Two plate arms lift the head of a dredging robot, but the actuator pulls beside the right one only. Tie their upper edges together so that the left arm follows.

From the robot's centre line, each arm is 20 thick with its inner face at x = ±220. On top each has a flat pad, 70 long, with two M8 threads at x = ±230, 36 apart along the pad and 22 deep. Half of the head's lifting moment has to cross over, which comes to 660 N across your part. A hood and a rod help, but don't count on them. A slack cable hangs close above and must not snag. It works under water, bolted to aluminium 6061 arms. Six a year are needed.

The arms try to move past each other, so the tie bends like a beam held at both ends. At an arm's inner face the moment is 660 N × 220 mm = 145 N m.

A flat bar of 6061-T6, 70 × 20, has a modulus of 4,667 mm³, which gives 31 MPa. That is a small part of the alloy's strength, and the bar stays stiff without help from the hood. The metal is the same as the arms', so bar and arms make no galvanic pair. The bar is sawn, drilled and anodised.

It is 480 long, flush with the arms' outer faces, and as wide as their pads. Each end has two 9 mm holes for M8 screws, countersunk to 18, so that no head stands up to catch the cable. A 40 mm screw leaves 20 in the arm's thread.

CAD program (build123d, mm):

```python
"""Cross bar."""

from build123d import *

BASE = (Align.CENTER, Align.CENTER, Align.MIN)
CLEAR = {3: 3.4, 4: 4.5, 5: 5.5, 6: 6.6, 8: 9, 10: 11, 12: 13.5, 16: 18}
ARM_X = 220
ARM_T = 20
BAR_W = 70
BAR_T = 20
BAR_HOLES = 18


def corners(u, v):
    return [(a * u, b * v) for a in (-1, 1) for b in (-1, 1)]


with BuildPart() as part:
    Box(2 * (ARM_X + ARM_T), BAR_W, BAR_T, align=BASE)
    with Locations(*[(*p, BAR_T) for p in corners(ARM_X + ARM_T / 2, BAR_HOLES)]):
        CounterSinkHole(CLEAR[8] / 2, 9, counter_sink_angle=90)

result = part.part
```
